An electronics box on a vehicle's turret needs a wall on the side that faces the boom. The circuit boards have a sealed case of their own, so this wall only keeps off splashes and debris.

Datum: the turret floor, and the inner face of the box's rear end plate.
- The front end plate reaches back to 715 mm from the datum plate. The wall may run up to its rear face.
- A removable hood closes the top. Its flange hangs outside the wall, down to 670 mm above the floor.
- Four 12 mm cables cross the wall between 95 and 130 mm from the datum plate: two about 95 and 125 mm up, two about 300 mm up. They are already fitted with their plugs.
- Two vehicles a year.

Nothing but splashes and small debris loads this wall, so 5 mm S235 sheet is enough. It is laser-cut flat, with no bends, and welded to the floor and both end plates.

It fills the 715 mm between the plates and stands 730 mm high. The hood's flange therefore overlaps it by 60 mm on the outside, and water running off the hood falls clear of the joint.

Round holes would force the plugs to be fitted after threading the cables. The lower edge has an open notch instead, 280 mm wide and 380 mm high, starting 55 mm from the rear plate. All four cables pass through it with their plugs on, and the highest has 75 mm above it. The notch's upper corners have 20 mm radii. The price is an opening that lets some spray in, which the sealed case inside has to withstand.

The part in OpenSCAD (millimetres):

```openscad
// Driver box wall. Cables pass through the notch in its lower edge.
//
// x runs forward, with the rear end plate's inner face at x = -395; y runs up, with the turret floor at y = 1740.
// The face toward the boom is z = 0.

$fn = 96;
eps = 0.01;

ARMOUR = 20;  // plate thickness
PLATFORM = 1700;
PLATFORM_THICK = 40;
TURRET_FLOOR = PLATFORM + PLATFORM_THICK;
BOX_SHEET = 5;
BOX_TOP = 2490;
DRIVER_BOX_R = [-420, 345];

back = DRIVER_BOX_R[0] + 5;
ahead = DRIVER_BOX_R[1] - 5 - ARMOUR;

notch_x = [-340, -60];
notch_height = 380;
notch_radius = 20;

module notch() {
    hull() {
        translate([notch_x[0], TURRET_FLOOR - eps])
            square([notch_x[1] - notch_x[0], eps]);
        for (x = [notch_x[0] + notch_radius, notch_x[1] - notch_radius])
            translate([x, TURRET_FLOOR + notch_height - notch_radius])
                circle(r = notch_radius);
    }
}

linear_extrude(height = BOX_SHEET)
    difference() {
        translate([back + ARMOUR, TURRET_FLOOR])
            square([ahead - back - ARMOUR, BOX_TOP - 20 - TURRET_FLOOR]);
        notch();
    }
```
